Two of these pins carry each cupboard door, 120 a year, and let it be lifted off. Measured from the joint between the two hinge eyes, the fixed eye reaches 12 mm down and the door's eye 12 mm up, both with a 6.3 mm bore; the pin belongs to the fixed eye for good, and the door has to be lowered on to both pins at once by one person. The axis stands 5.65 mm in front of a wooden stile, and a person leaning on the open door presses 150 N sideways at the middle of the upper eye, while the weight rests on the eyes' ends.

One end must stay fixed and the other must turn, in bores of the same size, so the pin has two diameters. I turn it from S235 in one chucking.

The lower seat is 6.2 mm across, which leaves 0.1 mm for silver brazing. It stops just short of the joint and tapers to a 6 mm journal, so the wider part never enters the door's eye, which has 0.3 mm of play. The journal ends level with the upper eye's top, and a 4 mm point above that finds the bore as the door comes down.

A head 9 mm wide and 2 mm thick stops against the lower eye and sets the height while brazing. Its 4.5 mm radius clears the stile by more than 1 mm.

Bending at the seat's end is 150 × 6.5 / 21.2 = 46 MPa, a fifth of the steel's yield.

The part in CadQuery (millimetres):

```python
"""Hinge pin. The origin is the middle of the head's underside, 14 mm below the joint between the eyes."""

import cadquery as cq

KNUCKLE = 12
HINGE_PIN = 6
EYE_PLAY = 0.3
BRAZE_PLAY = 0.1
PIN_HEAD, PIN_HEAD_H, PIN_TIP, PIN_POINT = 9, 2, 2, 4  # the head sets the pin's height, and its point finds the door's eye
EYE_R = (HINGE_PIN + EYE_PLAY) / 2


def turned(*profile):
    """A solid of revolution, from radii and heights."""
    return (
        cq.Workplane("XZ")
        .polyline([(0, profile[0][1]), *profile, (0, profile[-1][1])])
        .close()
        .revolve(360, (0, 0, 0), (0, 1, 0))
    )


def hinge_pin_profile():
    """From the head up: a seat that fills the frame leaf's eye, the journal for the door's, and the point."""
    seat, joint, top = EYE_R - BRAZE_PLAY / 2, PIN_HEAD_H + KNUCKLE - 0.5, PIN_HEAD_H + 2 * KNUCKLE
    return [(PIN_HEAD / 2, 0), (PIN_HEAD / 2, PIN_HEAD_H), (seat, PIN_HEAD_H), (seat, joint - 0.5), (HINGE_PIN / 2, joint), (HINGE_PIN / 2, top), (PIN_TIP / 2, top + PIN_POINT)]


result = turned(*hinge_pin_profile())
```
